A finger presses this to switch a toy drone on and off. It passes the push from the outer shell to a switch on the circuit board.

- Datum: z = 0 on the button's axis, 0.1 mm below the shell's surface there. The surface slopes by about 5°. The top should lie flush.
- Shell recess: 7.2 mm across, down to a ledge at z = −1.75.
- Guide hole below it: 2.5 mm across, ending at z = −4.7.
- Switch plunger: 3.5 mm across, top at z = −11.3; 1.6 N, stroke 0.25 mm.
- A bought O-ring, 2 mm bore and 1 mm cord, is stretched on below the guide and must keep the button from falling out.
- It must not jam or rattle loose, and must carry no sharp edge.
- Needed: 200,000 a year.

The push has to reach a switch 11.3 mm down, through a narrow guide, so the button is a mushroom: a 6.9 mm head on a thin stem, moulded in ABS in one piece. The head has 0.15 mm of play all round, and its upper edge is rounded by 0.4 mm. Its top is flat and the shell slopes, so it isn't quite flush: it lies about 0.4 mm deep on the recess's high side and stands about 0.2 mm proud on the low side, where the rounding leaves nothing sharp. To be flush, the top must slant with the shell and lie 0.1 mm higher on the axis. As a round button can turn, the head then also needs a flat on one side, and the shell's recess a flat to match.

The stem is 2 mm across at its foot, where the O-ring must pass, and 2.2 mm under the head. The ring grips it and meets the guide's lower end if the button is pulled.

The head is 1.2 mm thick, which leaves 0.55 mm above the ledge. The switch needs only 0.25, so it clicks before the head touches.

Half-way down, the head steps in by 0.6 mm. The mould's gate enters at this step, so the stub it leaves has 0.75 mm of room before the recess's wall and cannot rub.

The part in build123d (millimetres):

```python
"""Button. Its top lies at z = 0, and its stem rests on the switch."""

import math
from build123d import *

BUTTON_D = 6.9
BUTTON_TOP = 48.7
BUTTON_T = 1.2
STEM_D = 2
GATE_STEP, RIM_T = 0.6, 0.6  # under its rim the head steps in, so that the gate's vestige clears the shell
BOARD_T = 0.8
BOARD_Z = 32.3
BOARD_TOP = BOARD_Z + BOARD_T
SWITCH_H = 4.3


def outline(corners, z=0, inset=0):
    """A face at height z through corners (x, y, radius), anticlockwise. Its sides move in by inset: one number, or one for the side that leads to each corner."""
    n, edges, ends = len(corners), [], []
    insets = inset if isinstance(inset, list) else [inset] * n
    spots = [Vector(c[0], c[1], z) for c in corners]
    for k, spot in enumerate(spots):
        a, b = (spot - spots[k - 1]).normalized(), (spots[(k + 1) % n] - spot).normalized()
        turn, before, after = a.cross(b).Z, insets[k], insets[(k + 1) % n]
        spot = spot + (b * before - a * after) / turn
        if len(corners[k]) < 3 or not corners[k][2]:
            ends.append((spot, spot))
            continue
        radius = max(corners[k][2] - math.copysign(1, turn) * (before + after) / 2, 0.3)
        half = math.acos(a.dot(b)) / 2
        ends.append((spot - a * radius * math.tan(half), spot + (b - a).normalized() * radius * (1 / math.cos(half) - 1), spot + b * radius * math.tan(half)))
    for k, end in enumerate(ends):
        edges += [Edge.make_line(ends[k - 1][-1], end[0]), *([Edge.make_three_point_arc(*end)] if len(end) == 3 else [])]
    return Face(Wire(edges))


def turned(profile, x=0, mode=Mode.ADD):
    """A profile (r, z, radius), revolved about the upright through x."""
    return revolve(Plane.XZ.shift_origin((x, 0, 0)) * outline(profile), Axis((x, 0, 0), (0, 0, 1)), mode=mode)


foot, r = BOARD_TOP + SWITCH_H - BUTTON_TOP, STEM_D / 2
with BuildPart() as button:
    turned([(0, foot), (r - 0.2, foot), (r, foot + 0.3), (r + 0.1, -BUTTON_T), (BUTTON_D / 2 - GATE_STEP - 0.02, -BUTTON_T), (BUTTON_D / 2 - GATE_STEP, -RIM_T),
            (BUTTON_D / 2, -RIM_T), (BUTTON_D / 2 - 0.02, 0, 0.4), (0, 0)])

result = button.part
```
